Needed: a soft layer between a drone's video camera and the upright plate beside it. It has to keep motor vibration out of the picture, and its friction has to hold the camera's tilt once the screws are tight.

The camera's side face is 12 mm long and 19.5 mm high, with its top and bottom edges rounded by 1.5 mm. Take the screw in its middle as datum; that is the tilt axis. A second screw is 6.5 mm above it. Both are M2 and pass through this layer into the camera. With the screws tight, the plate stands 1.35 mm from the camera's face. The layer turns with the camera and may reach 13 mm above the datum and 6 mm to the other sides.

One goes on each side of the camera: 6,000 a year, used outdoors.

Silicone stays soft in the cold and grips both faces, so I cut the damper from 1.5 mm silicone sheet. In the 1.35 mm gap it is squeezed by 0.15 mm, a tenth of its thickness. That keeps it in firm contact without flattening it.

It is a flat piece with two holes, which a simple die cuts in one stroke. The outline is 15.7 x 9.2 mm with 4 mm corners, reaching 4.6 mm beyond each screw centre. Above the upper screw it overhangs the camera by 1.35 mm. As the camera's edge is rounded, the top 2.2 mm of the damper is not squeezed. One damper takes both screws, so it cannot turn far on its own against the camera: friction holds it, and if it slips, the screws catch it within about 9 degrees.

The holes are 3 mm for M2 screws. The 0.5 mm all round keeps the silicone from being dragged into the threads as it bulges. How much tilting force the friction resists has to be tested. The screws clamp the plate from outside and run into the camera, so some vibration passes through them, round the silicone. A test flight has to show how much of it reaches the picture.

The part in OpenSCAD (millimetres):

```openscad
// Camera damper. Lies between camera and side plate: it damps vibration, and its friction keeps the tilt.
//
// Origin on the tilt axis, at the camera's face: x runs up to the second screw, z out to the plate.

$fn = 96;
eps = 0.01;

LOCK_R = 6.5;  // from the pivot screw to the locking screw
DAMPER_T = 1.5;
DAMPER_R = 4.6;
DAMPER_HOLE = 3;
CORNER_R = 4;

module contour() {
    offset(r = CORNER_R)
        offset(delta = -CORNER_R)
            translate([-DAMPER_R, -DAMPER_R])
                square([LOCK_R + 2 * DAMPER_R, 2 * DAMPER_R]);
}

difference() {
    linear_extrude(DAMPER_T)
        contour();
    for (x = [0, LOCK_R])
        translate([x, 0, -eps])
            cylinder(h = DAMPER_T + 2 * eps, d = DAMPER_HOLE);
}
```
